- Keeps air from leaking through a screw hole between a robot's chassis and its fan housing. One side of the hole is under a vacuum of 2.8 kPa.
- Datum: the screw's axis, z = 0 on the chassis boss.
- Boss: a flat face 9.6 mm across, with a spigot of 4.8 mm standing 0.8 high in the middle.
- The fan housing is screwed down hard onto the spigot. Its smallest facing surface is 7.2 mm across.
- The fan is balanced and needs no soft suspension.
- Damp air, 5 to 40 °C.
- Three per robot, 150,000 a year.

With the housing resting on the spigot, this washer carries no fan load; it only has to fill a gap of 0.8 mm. I cut it 1 mm thick, so the screw squeezes it by a fifth and then stops on hard plastic. The seal can't be overtightened.

EPDM sheet keeps its spring in damp air, and a steel-rule die cuts such a flat ring quickly, with no mould.

The 4.8 mm hole fits the spigot, which holds the washer in place while the fan is lowered onto it. At 11 mm across it covers both facing surfaces even if it sits a little off centre. The narrowest sealing band is the one under the housing, (7.2 - 4.8) / 2 = 1.2 mm wide, which is enough for 2.8 kPa.

The model, in FreeCAD:

```python
"""Fan mount. Seals a screw well against the vacuum; the balanced fan is screwed down hard."""

import FreeCAD as App
import Part
from FreeCAD import Vector


def cut_from_sheet(thickness, edge, *holes):
    """A flat soft piece. Its edge and each hole is a diameter."""
    flat = Part.makeCylinder(edge / 2, thickness)
    for hole in holes:
        flat = flat.cut(Part.makeCylinder(hole / 2, thickness))
    return flat


FAN_MOUNT = 1, 11, 4.8

result = cut_from_sheet(*FAN_MOUNT)
Part.show(result)
```
